- Belly cover of a toy quadcopter's hull, with the bay for a battery pack that the user swaps without tools.
- Datum: craft's centre, u along the pack, v across, +z to the belly.
- Frame below: joint at z = 2; screw posts end at z = 7.2 at (−17, ±20.5) and (32, ±20); screws 1.4 mm, heads 2.7 mm. Beside the −u duct, from v = ±4.3 to ±15.4, the frame's sloping edge rises past the joint to z = 3; it takes up the ring from 39.4 to 42.3 mm round (−71.5, 0).
- Pack: u = −22.4 to 26.7, v = ±14.2, top at z = 9.2. At the +u end toes reach 1.2 mm out below z = 1.9. At the −u end two barbs, 3.2 mm wide, stand 0.95 mm out at v = ±10 and need an edge at z = 2 to catch. Its plug stands out to u = −27.3, v = ±3.9.
- Battery socket under the plug: u = −26.6 to −22.8, v = ±3.5, top at z = 2.9.
- The pack swings 12° about its toes. In a drop it pulls with 8.6 N.
- Air ducts: keep clear 39 mm round (±71.5, 0) and (0, ±61.5).
- A switch knob, 2.9 × 2.7 mm, slides 2 mm along u about (19, −18).
- Wires of 0.5 mm enter through the side walls: twelve from the tail near (−21, −17), up to z = 8.5, and seven from the nose at (29.2, 24.3), up to z = 7.2.
- 100,000 a year.

This is a cover that also has to hold the pack against 8.6 N, about half at each end. PP with 0.8 mm walls, injection moulded, is enough for it.

The bay is open at the bottom, so its lower edges at z = 2 serve as catches. The toes hook under the far wall and the barbs under the near end. Notches 4 mm wide at v = ±10 give the latches their way in, and a chamfer round the mouth guides the pack.

A square far wall would jam. When the pack tilts by 12°, its top corner, 7.2 mm above the toes, moves out by 7.2 × sin 12° = 1.5 mm. The wall therefore leans 13°, which gives 1.7 mm at that height.

The near end wall stops at z = 7.5, with an opening for the plug. The screws sit in cups, and the knob's window is 5.7 × 3.3 mm.

CAD program (CadQuery, mm):

```python
"""Lower housing."""

from math import radians, tan
import cadquery as cq

SIDES = (1, -1)
WALL = 1
SKIN = 0.8
DRAFT, FINE_DRAFT = 1, 0.6
CLEAR_D = 1.5
WELL_D = 3.2
CUP_D = 4.8
CUP_FLOOR = 1
LONG_ARM, SHORT_ARM = 71.5, 61.5
BAY_TURN = -45
HULL_R, HULL_BACK, HULL_CORNER, HULL_FLANK, SHELF_V = 39.3, -21, (35.9, 22.5), (11, 31), 15.4
HULL_SEAM = 2
SHELF = 3
DECK = 10
CEILING = DECK - SKIN
BAY_FROM, BAY_TO, BAY_V, END_WALL_H, SHELF_BEVEL, LIP_U, LIP_H = -22.7, 27, 14.5, 7.5, 3, 29.5, 1
BAY_LEAN = 13
BAY_CHAMFER = 0.6
NOTCH_W = 4
HULL_SCREWS = [(u, s * v) for u, v in ((-17, 20.5), (32, 20)) for s in SIDES]
HULL_JOINT, PAD_DEPTH = 7.2, 0.6
SWITCH_AT = (19, -18)
SWITCH_TRAVEL = 2
KNOB_L = 2.9
KNOB_W = 2.7
KNOB_PLAY = 0.3
TAIL_ENTRY_V = -17.2
NOSE_ENTRY = (29.2, 24.3)
LATCH_V = 10
PLUG_U = -24.7
ROOT_R = 4.3


def rect(x0, x1, y0, y1, r=0):
    plan = cq.Sketch().push([((x0 + x1) / 2, (y0 + y1) / 2)]).rect(abs(x1 - x0), abs(y1 - y0)).reset()
    return plan.vertices().fillet(r).reset() if r else plan


def discs(d, centres):
    return cq.Sketch().push(centres).circle(d / 2).reset()


def raise_plan(plan, z0, z1, draft=DRAFT):
    """The plan raised from height z0 to z1; it narrows toward z1 by the draft."""
    body = cq.Workplane("XY").placeSketch(plan).extrude(abs(z1 - z0), taper=draft)
    if z1 < z0:
        body = body.mirror("XY")
    return body.translate((0, 0, z0))


def screw_cups(body, places, joint, top):
    """Wells for screw heads, sunk from a shell's face at top to its joint with the post."""
    return (
        body.union(raise_plan(discs(CUP_D, places), top - 0.3, joint, FINE_DRAFT))
        .cut(raise_plan(discs(WELL_D, places), top + 1, joint + CUP_FLOOR, FINE_DRAFT))
        .cut(raise_plan(discs(CLEAR_D, places), joint, joint + CUP_FLOOR, 0))
    )


def hull_plan(inset=0):
    half = [(HULL_BACK, HULL_FLANK[1]), HULL_FLANK, HULL_CORNER]
    outline = cq.Wire.makePolygon([cq.Vector(u, -v) for u, v in half] + [cq.Vector(u, v) for u, v in half[::-1]], close=True)
    if inset:
        outline = outline.offset2D(-inset, "intersection")[0]
    return (
        cq.Sketch()
        .face(outline)
        .vertices(">X")
        .fillet(3.5 - inset)
        .reset()
        .push([(0, SHORT_ARM), (0, -SHORT_ARM), (LONG_ARM, 0)])
        .circle(HULL_R + inset, mode="s")
        .reset()
    )


def pads(z0, z1, grow=0):
    """The shallow pads round the housing's screws."""
    back = raise_plan(rect(HULL_BACK - 6, -14 + grow, 8, 23.3 + grow, 4.5), z0, z1, 0)
    back = back.cut(raise_plan(rect(-40, 0, 0, BAY_V + 0.5), z0, z1, 0))
    front = raise_plan(rect(28.5 - grow, 44, BAY_V + 0.7 - grow, 30, 4), z0, z1, 0)
    return back.union(front).mirror("XZ", union=True)


def bay_room(grow, top):
    """The battery bay, whose far wall leans out so that the pack can swing up about its toes."""
    far = BAY_TO + grow
    side = [
        (BAY_FROM - 1, HULL_SEAM),
        (far, HULL_SEAM),
        (far + (top - HULL_SEAM) * tan(radians(BAY_LEAN)), top),
        (BAY_FROM - 1, top),
    ]
    room = raise_plan(rect(BAY_FROM, HULL_R, -BAY_V - grow, BAY_V + grow), top, HULL_SEAM, FINE_DRAFT)
    return room.intersect(cq.Workplane("XZ").polyline(side).close().extrude(HULL_R, both=True))


u, v = SWITCH_AT
stroke = KNOB_L / 2 + SWITCH_TRAVEL / 2 + KNOB_PLAY + 0.1
shelf_at = [((BAY_FROM - HULL_R) / 2, 0)]
shelf = (
    cq.Sketch()
    .push(shelf_at)
    .rect(BAY_FROM + HULL_R, 2 * SHELF_V)
    .reset()
    .push([(-LONG_ARM, 0)])
    .circle(HULL_R + SHELF_BEVEL, mode="s")
    .reset()
    .push(shelf_at)
    .rect(BAY_FROM + HULL_R, 2 * (ROOT_R - 0.1))
    .reset()
    .clean()
    .push([(-LONG_ARM, 0)])
    .circle(HULL_R, mode="s")
    .reset()
)
hollow = raise_plan(hull_plan(SKIN), HULL_SEAM, CEILING).cut(pads(CEILING - PAD_DEPTH, CEILING, SKIN))
housing = raise_plan(hull_plan(), HULL_SEAM, DECK).cut(hollow)

# Battery bay, with its low end wall and the shelf beyond it
bay_shell = bay_room(SKIN, CEILING).intersect(
    raise_plan(rect(HULL_BACK + 0.5, HULL_R, -HULL_R, HULL_R), HULL_SEAM, CEILING, 0)
)
housing = (
    housing.union(bay_shell)
    .union(raise_plan(rect(BAY_FROM - WALL, HULL_BACK + 0.6, -SHELF_V, SHELF_V), HULL_SEAM, END_WALL_H, FINE_DRAFT))
    .union(raise_plan(shelf, HULL_SEAM, SHELF, 0))
    .cut(bay_room(0, DECK))
    .cut(raise_plan(rect(BAY_FROM - 2, LIP_U - 0.4, -BAY_V - BAY_CHAMFER, BAY_V + BAY_CHAMFER), DECK, DECK - BAY_CHAMFER - 0.1, 45))
    .cut(raise_plan(rect(BAY_FROM - WALL / 2, 0, -BAY_V, BAY_V), END_WALL_H, END_WALL_H - WALL, 30))
)
for s in SIDES:
    notch = rect(BAY_FROM - 2, BAY_FROM + 1, s * LATCH_V - NOTCH_W / 2, s * LATCH_V + NOTCH_W / 2)
    housing = housing.cut(raise_plan(notch, DECK, SHELF))
housing = housing.cut(raise_plan(rect(PLUG_U - 2.4, BAY_FROM + 1, -4.2, 4.2), DECK, HULL_SEAM))
lip = raise_plan(hull_plan(0.2), DECK, DECK + LIP_H, 0).intersect(
    raise_plan(rect(LIP_U, HULL_R, -BAY_V - 0.5, BAY_V + 0.5), DECK, DECK + LIP_H, 0)
)
housing = housing.union(lip)

# Screws in their pads, window of the knob, wire notches
housing = housing.cut(pads(DECK - PAD_DEPTH, DECK))
housing = screw_cups(housing, HULL_SCREWS, HULL_JOINT, DECK - PAD_DEPTH)
window = rect(u - stroke, u + stroke, v - KNOB_W / 2 - KNOB_PLAY, v + KNOB_W / 2 + KNOB_PLAY)
housing = housing.cut(raise_plan(window, CEILING, DECK, 0))

# Where the tail and nose harnesses enter the hull
tail_notch = raise_plan(
    rect(HULL_BACK - 1, HULL_BACK + 1.5, TAIL_ENTRY_V - 2.2, TAIL_ENTRY_V + 1.6), HULL_SEAM, CEILING - PAD_DEPTH
)
nose_notch = (
    raise_plan(rect(-2.5, 2.5, -1.6, 1.6), HULL_SEAM, CEILING - PAD_DEPTH)
    .rotate((0, 0, 0), (0, 0, 1), -BAY_TURN)
    .translate((*NOSE_ENTRY, 0))
)
housing = housing.cut(tail_notch).cut(nose_notch)

result = housing
```
